- This part carries the tool on a small air slide and joins the piston rod to the guide rail above it.
- Datum: front tool face on the rod axis; x rearward, y up, z across.
- Rod: M4, held by two nuts, 7 mm across flats and 3.2 high. Rod and front nut must stay behind the tool face. The rod may lie 0.25 mm off its true place.
- Rail: 14 wide, x = 25 to 65, with a 1.2 mm plate on each end, back at y = 22.5; takes M3 screws from above at x = 32.5 and 57.5. The table slides over it from the front.
- Housing: top at y = 19.5; its front comes to x = 11 when retracted, with the rear nut between.
- Guide bed, fixed to the housing inside the rail: 9.6 wide, top at y = 20.8; its front comes to x = 14.5 when retracted.
- Tools: M4 in front at y = ±9, z = ±5.5; M4 on top at x = 16 and 46, z = ±4.5.
- Load: 1 kg tool; 317 N along the rod at each stop.
- Width at most 22 mm. Light. 3,000 a year.

An L joins the rod to a rail above it. A slice of 6063-T6 angle, extruded to order with one leg thicker, is already near that shape; it is milled all over and anodised.

The front plate is 7 mm thick, which leaves 4 mm to the housing for the 3.2 mm rear nut. A 12 mm counterbore, 4 mm deep, sinks the front nut and admits a socket. The nuts clamp the remaining 3 mm. The rod's hole is 4.5 mm, so the rod finds its own place.

The leg is 14.5 mm thick. A pocket 2.5 mm deep and 14.08 mm wide places the rail sideways. It is open at the tail, with a lead-in, so the table slides on from the front. It starts at x = 10.2, ahead of the rail, to clear the guide bed. Tool screws from above must end short of the pocket, or they hit the rail or the bed.

The 12 mm web left takes the M4 threads. The rail screws' counterbores are 9.3 mm deep, which leaves 2.7 mm under the heads.

The leg's stress reverses with every stroke, and 6063-T6, which yields at about 170 MPa, bears only about 70 MPa for long. At the front pair of top holes, counting the web alone, the stop gives 317 x 28.5/((19.6 - 8) x 12²/6) = 32 MPa. The holes' edges about double that, to 65 MPa.

An 8.5 mm leg would save 19 g and bear a single blow, but its 6 mm web would have 317 x 25.5/((19.6 - 8) x 6²/6) = 116 MPa. Even with the pocket's side walls counted it would be about 90 MPa, before the holes' edges, so it could crack in time. The inner corner between plate and leg has a 3 mm radius, since a sharp one could start a crack too; it ends at x = 10, ahead of the housing.

The 19 g matter little beside a 1 kg tool. At full speed, 0.8 m/s, they come off the 100 g tool that the cushions would allow, so the slide's designer is asked to rate it for 80 g there.

The part in CadQuery (millimetres):

```python
"""Table. Origin: the front face, on the rod's axis."""

import cadquery as cq

TAP_MOUTH = 0.25  # countersink beyond the thread
EDGE = 0.3  # broken edges
TABLE_L, TABLE_W = 66.5, 19.6
PLATE_T, PLATE_BOTTOM = 7, -15.5
INNER_R = 3  # between plate and leg; it ends ahead of the housing
TABLE_UNDER, TABLE_TOP = 20, 34.5  # thick enough for stress that reverses with every stroke
POCKET_START, POCKET_DEPTH, POCKET_PLAY = 10.2, 2.5, 0.08
POCKET_LEAD = 0.5  # leads the rail in at the tail
TOOL_M, FRONT_HOLES = 4, (18, 11)
TOP_HOLE_XS, TOP_HOLE_PITCH = (16, 46), 9  # tooling holes
RAIL_X = 45  # middle of the rail
ROD_HOLE, NUT_ROOM_D, NUT_ROOM_DEPTH = 4.5, 12, 4  # the rod finds its own place in the plate before its two nuts clamp it; room for the front one and its socket
RAIL_SCREW_PITCH = 25
RAIL_HOLE = 3.4
RAIL_HEAD_ROOM, RAIL_HEAD_DEPTH = 6, 9.3
RAIL_W = 14

TABLE_OUTLINE = [(0, PLATE_BOTTOM), (PLATE_T, PLATE_BOTTOM), (PLATE_T, TABLE_UNDER), (TABLE_L, TABLE_UNDER), (TABLE_L, TABLE_TOP), (0, TABLE_TOP)]
TOP_HOLE_PLACES = [(side * TOP_HOLE_PITCH / 2, x) for x in TOP_HOLE_XS for side in (1, -1)]  # (z, x)
RAIL_SCREW_XS = (RAIL_X - RAIL_SCREW_PITCH / 2, RAIL_X + RAIL_SCREW_PITCH / 2)

table = (
    cq.Workplane("XY")
    .polyline(TABLE_OUTLINE)
    .close()
    .extrude(TABLE_W / 2, both=True)
    .edges(cq.selectors.NearestToPointSelector((PLATE_T, TABLE_UNDER, 0)))
    .fillet(INNER_R)
    .faces("|Z")
    .edges()
    .chamfer(EDGE)
)

# Round-ended pocket that locates the rail, open at the tail
pocket = (
    cq.Workplane("XZ", origin=(POCKET_START + TABLE_L, TABLE_UNDER, 0))
    .slot2D(2 * TABLE_L, RAIL_W + POCKET_PLAY)
    .extrude(-POCKET_DEPTH)
)
table = table.cut(pocket).faces(">X").edges("|Y").edges("<Y").chamfer(POCKET_LEAD)

# The rod's hole and four tooling holes in the front plate
front = cq.Workplane("ZY")
table = (
    table.copyWorkplane(front)
    .cboreHole(ROD_HOLE, NUT_ROOM_D, NUT_ROOM_DEPTH)
    .faces("<X")
    .edges("%CIRCLE")
    .chamfer(EDGE)
    .copyWorkplane(front)
    .rarray(FRONT_HOLES[1], FRONT_HOLES[0], 2, 2)
    .cskHole(TOOL_M, TOOL_M + 2 * TAP_MOUTH, 90)
)

# Tooling holes and the rail's screws in the long leg
top = cq.Workplane("ZX", origin=(0, TABLE_TOP, 0))
table = (
    table.copyWorkplane(top)
    .pushPoints([(0, x) for x in RAIL_SCREW_XS])
    .cboreHole(RAIL_HOLE, RAIL_HEAD_ROOM, RAIL_HEAD_DEPTH)
    .faces(">Y")
    .edges("%CIRCLE")
    .chamfer(EDGE)
    .copyWorkplane(top)
    .pushPoints(TOP_HOLE_PLACES)
    .cskHole(TOOL_M, TOOL_M + 2 * TAP_MOUTH, 90)
)

result = table
```
